The shank of a slim robot gripping tool links a rear cone to a front head and lets an M6 pull rod slide through it. From the bottom of the cone's seat, the cone grips the shank from 0 to 24 mm and the head from 152 to 176 mm, both in 20.08 mm bores with two opposite M4 screws, at 16 and 164 mm. The jaws beyond hold 5 kg at 334 mm, the rod's pull of up to 800 N presses on the shank, and ten are made a year.

Bending at the cone's mouth sets the strength: 49 N × 310 mm = 15.2 N m. A tube 20 mm outside and 12 mm inside has a section modulus of 684 mm³, so it sees 22 MPa. The rod's pull adds 800 / 201 = 4 MPa. That is far below the 6061-T6 yield of about 276 MPa.

The thick wall has a second job. It gives each M4 screw 4 mm of thread, so no nuts are needed inside, where the rod runs. The 12 mm bore leaves 3 mm round the rod.

Drawn tube has a smooth outside, but it can come about 0.1 mm over or under 20 mm, and one that is over would not enter the 20.08 mm seats. So I face it to 176 mm, turn the last 24 mm of each end to 20 mm where it is over, chamfer it and tap four holes. The 0.5 mm chamfers lead it into the seats without scraping off the adhesive. The 20 mm outside leaves 0.04 mm all round for that adhesive, or 0.09 mm on a tube that is 0.1 mm under, so it must be a gap-filling grade. It takes up the play that the screws alone would leave.

CAD program (CadQuery, mm):

```python
"""Lance tube, along z. The bottom of the cone's seat, from which the brief measures, is at z = 148."""

import cadquery as cq

LEAD = 0.5
CONE_END = 172
LANCE = (20, 12)
LANCE_HEAD = (46, 300, 378)
LANCE_SOCKET = 24

LANCE_Z = (CONE_END - LANCE_SOCKET, LANCE_HEAD[1] + LANCE_SOCKET)

tube = (
    cq.Workplane("XY", origin=(0, 0, LANCE_Z[0]))
    .circle(LANCE[0] / 2)
    .extrude(LANCE_Z[1] - LANCE_Z[0])
    .faces("<Z or >Z")
    .edges()
    .chamfer(LEAD)
    .faces(">Z")
    .workplane()
    .hole(LANCE[1])
)

cross_holes = (
    cq.Workplane("XZ")
    .pushPoints([(0, CONE_END - 8), (0, LANCE_HEAD[1] + 12)])
    .circle(4 / 2)
    .extrude(LANCE[0] / 2 + LEAD, both=True)
)

result = tube.cut(cross_holes)
```
